Both ends of a stator stack need the same insulating cover, 6,000 a year. Put z = 0 on the stack's face, and 0° on a tooth.

The stack's bore is 54. Twelve teeth, 7.2 wide, stand between slots from radius 28.5 to 40.6 with 2.8 mouths. Slot linings stand 3.5 out, and the wire must cross above them. Coils fill radius 29.6 to 40 and reach z = 10.4; wedges slide in inside that. Holes of 2 mm lie at radius 42.7, every 90°. The housing's bore is 88.

At one end, an 85 mm board lies on the cover at z = 12. Its three notches, 4.3 wide from radius 41 outward, are at 75°, 165° and 285°. Two pins a tooth, 1 x 9, at radius 28.4 and 2.4 either side of the middle, must end at z = 14.5. Winding pulls on everything; expect 133 °C.

Saddles, pin holes and a rim in one piece call for a moulding. PPS with 40 % glass bears the winding's pull at 133 °C.

A 1.2 plate copies the slots and covers the iron. On each tooth a saddle rises to z = 5, clear of the linings, with its edges rounded 1.5 for the wire. It is hollow below, with walls of about 1.2, so that it cools evenly.

A guard 8.5 high, ending at radius 29.6, keeps the turns out of the wedges' place. It holds both pins in holes 3 deep and 0.96 wide, which grip them and set their tips at 14.5. Outside the coils a collar rises to 12 and carries the board. Three tabs on it enter the notches, and their uneven spacing allows only one position.

Three pegs locate the part in the stack's holes. Where the fourth would be, the rim has a flat at 43 for the gate, 1 mm from the housing, so a gate stub does not touch.

The model, in CadQuery:

```python
"""End insulator. A moulded star that covers the stack's end. On each tooth a saddle lifts the wire over the liners' overhang, and a guard holds the turns off the wedge's place
and carries two terminal pins; a collar stands round the coils."""

import math
import cadquery as cq

STATOR_BORE = 54
SLOTS, TOOTH_W, SLOT_MOUTH, SLOT_FROM, SLOT_TO, SLOT_CORNER, TIP_CORNER = 12, 7.2, 2.8, 28.5, 40.6, 0.75, 0.5
SLOT_ANGLE = 360 / SLOTS
PEG_R = 42.7
PEG_D = 1.8
PEG_H = 2.5
LINER_OVER = 3.5
INSULATOR_D, INSULATOR_BORE, INSULATOR_T, INSULATOR_H = 87.6, 54.2, 1.2, 12
GATE_FLAT = 43  # a flat on the rim, this far from the axis, keeps the gate's vestige off the housing's bore
COLLAR_OUT, COLLAR_IN, GUARD_H, SADDLE_R, SADDLE_WALL = 42.5, 41.2, 8.5, 1.5, 1.2
TAB_W, TAB_T, TAB_H, TAB_ANGLES = 4, 1.1, 3.6, (75, 195, 285)  # they guide the board, one way only, before it meets the pins
TERMINAL_X = 28.4
TERMINAL_Y = 2.4
TERMINAL_D = 1
TERMINAL_DEPTH = 3
TERMINAL_GRIP = 0.04
COIL_FROM = 29.6


def tan(degrees):
    return math.tan(math.radians(degrees))


TERMINALS = [(TERMINAL_X, -TERMINAL_Y), (TERMINAL_X, TERMINAL_Y)]


def slot_half(u):
    """Half the width of a stator slot at u along its middle."""
    return u * tan(SLOT_ANGLE / 2) - TOOTH_W / 2 / math.cos(math.radians(SLOT_ANGLE / 2))


def slot_room(height):
    """A slot without its mouth, along x."""
    half = [(u, slot_half(u)) for u in (SLOT_FROM, SLOT_TO)]
    return (
        cq.Workplane("XY")
        .polyline([(u, -v) for u, v in half] + half[::-1])
        .close()
        .extrude(height)
        .edges("|Z and >X")
        .fillet(SLOT_CORNER)
        .edges("|Z and <X")
        .fillet(TIP_CORNER)
    )


def slot_outline(height):
    """One slot with its mouth, along x."""
    mouth = (
        cq.Workplane("XY")
        .center(SLOT_FROM, 0)
        .rect(2 * (SLOT_FROM - STATOR_BORE / 2 + 1), SLOT_MOUTH)
        .extrude(height)
    )
    return slot_room(height).union(mouth)


def around(part, start=0):
    """A copy of the part for each slot, turned about the axis."""
    shape = part.val()
    return cq.Workplane("XY").polarArray(0, start, 360, SLOTS).eachpoint(lambda loc: shape.moved(loc))


half, crown, guard = TOOTH_W / 2, LINER_OVER + SADDLE_R, INSULATOR_BORE / 2 + 0.1
lean = (INSULATOR_H - INSULATOR_T) * tan(0.6)

saddle = (
    cq.Workplane("YZ", origin=(COIL_FROM - 1, 0, 0))
    .polyline([(-half, INSULATOR_T), (half, INSULATOR_T), (half - 0.1, crown), (0.1 - half, crown)])
    .close()
    .extrude(COLLAR_IN + 0.5 - COIL_FROM + 1)
    .edges("|X and >Z")
    .fillet(SADDLE_R)
)
tooth = (
    cq.Workplane("XY", origin=((guard + COIL_FROM) / 2, 0, INSULATOR_T))
    .rect(COIL_FROM - guard, TOOTH_W)
    .extrude(GUARD_H - INSULATOR_T, taper=0.6)
    .union(saddle)
)
pin_holes = (
    cq.Workplane("XY", origin=(0, 0, GUARD_H - TERMINAL_DEPTH))
    .pushPoints(TERMINALS)
    .circle((TERMINAL_D - TERMINAL_GRIP) / 2)
    .extrude(TERMINAL_DEPTH)
)
tooth = tooth.cut(pin_holes)

hollow_l = COLLAR_IN - COIL_FROM - 0.3
hollow = (
    cq.Workplane("XY", origin=(COIL_FROM + hollow_l / 2, 0, 0))
    .placeSketch(cq.Sketch().rect(hollow_l, TOOTH_W - 2 * SADDLE_WALL).vertices().fillet(0.8))
    .extrude(crown - SADDLE_WALL, taper=2)
)

tab = (
    cq.Workplane("XY", origin=((COLLAR_IN + COLLAR_OUT) / 2 - 0.05, 0, INSULATOR_H))
    .rect(TAB_T, TAB_W)
    .extrude(TAB_H, taper=1)
    .edges("|X and >Z")
    .chamfer(0.8)
)

beyond_flat = cq.Workplane("XY").box(INSULATOR_D, INSULATOR_D, INSULATOR_T, centered=(False, True, False)).translate((GATE_FLAT, 0, 0))
collar = (
    cq.Workplane("XZ")
    .polyline([(COLLAR_IN - lean, INSULATOR_T), (COLLAR_OUT + lean, INSULATOR_T), (COLLAR_OUT, INSULATOR_H), (COLLAR_IN, INSULATOR_H)])
    .close()
    .revolve(360, (0, 0, 0), (0, 1, 0))
)
p = (
    cq.Workplane("XY")
    .circle(INSULATOR_D / 2)
    .circle(INSULATOR_BORE / 2)
    .extrude(INSULATOR_T)
    .cut(around(slot_outline(INSULATOR_T), SLOT_ANGLE / 2))
    .cut(beyond_flat)
    .union(collar)
    .union(around(tooth))
    .cut(around(hollow))
)

# pegs into the three stacking holes away from the flat, and the board's tabs, whose listed angles count clockwise seen from above: they stand at 285°, 165° and 75°
peg = cq.Solid.makeCone(PEG_D / 2 - 0.1, PEG_D / 2, PEG_H, cq.Vector(0, 0, -PEG_H))
p = p.union(cq.Workplane("XY").polarArray(PEG_R, 90, 90, 3, fill=False).eachpoint(lambda loc: peg.moved(loc)))
for angle in TAB_ANGLES:
    p = p.union(tab.rotate((0, 0, 0), (0, 0, 1), -angle))

result = p
```
